The paint knob of a spray gun clicks as it turns, because two balls drop into grooves inside it. A spring must press both balls outward from within a fixed sleeve.
- Datum: the sleeve's axis, in the plane of the balls.
- Balls: 3 mm, opposite each other, centres 13.4 mm from the axis when in a groove. Each moves inward 0.4 mm between clicks.
- Sleeve: 21.8 mm bore, 28.6 mm outside, with an inside groove 24.4 mm across and 1.3 mm wide.
- A 3.1 mm hole through the sleeve, a quarter turn from the balls, is free for locating the spring.
- The knob turns close around the sleeve, so nothing may stand out of it.
- A 12.1 mm button enters the middle, and a 19 mm boss comes close behind the spring.
- The spring goes in by hand from the open end and must not creep round.
- 2,000 a year.

One split ring can serve both balls and stay in the sleeve's groove without a screw. It is bent from 1 mm spring wire in 301 stainless.

With the balls in their grooves, their inner sides lie 11.9 mm from the axis. A wire with a centreline radius of 11.4 mm would just reach them, and press them with nothing until they move inward. The radius is therefore 11.6 mm. The seated balls then keep the ring squeezed by 0.4 mm across, which presses each with about 1.5 N.

That makes the free ring 24.2 mm across, wider than the 21.8 mm bore, so it is squeezed to enter and then held. The groove still leaves 0.1 mm around it.

The arc covers 310°. If the ring crept round, a ball could fall into the gap, so one end is bent outward into the locating hole. The hook has a 1.5 mm bend and a 0.8 mm leg, and ends inside the sleeve's 14.3 mm outer radius. From there both balls bear on wire, well away from the gap. The feel of the click is to be tested.

The part in CadQuery (millimetres):

```python
"""Detent ring."""

import math

import cadquery as cq

BALL_D = 3
DETENT_WIRE = 1
DETENT_ARC = 310
DETENT_SQUEEZE = 0.2  # on the radius, by the balls in their grooves; the ring is drawn free
HOOK_R = 1.5
HOOK_LENGTH = 0.8
KNOB_BORE = 29
CLICK_DEPTH = 0.4
BALL_R = (KNOB_BORE - BALL_D) / 2 + CLICK_DEPTH
DETENT_R = BALL_R - (BALL_D + DETENT_WIRE) / 2 + DETENT_SQUEEZE

arc = math.radians(DETENT_ARC)
leg_x = DETENT_R + HOOK_R + HOOK_LENGTH

path = (
    cq.Workplane("XY")
    .moveTo(leg_x, -HOOK_R)
    .lineTo(DETENT_R + HOOK_R, -HOOK_R)
    .tangentArcPoint((DETENT_R, 0), relative=False)
    .threePointArc(
        (DETENT_R * math.cos(arc / 2), DETENT_R * math.sin(arc / 2)),
        (DETENT_R * math.cos(arc), DETENT_R * math.sin(arc)),
    )
)

ring = (
    cq.Workplane("ZY", origin=(leg_x, -HOOK_R, 0))
    .circle(DETENT_WIRE / 2)
    .sweep(path)
)

result = ring
```
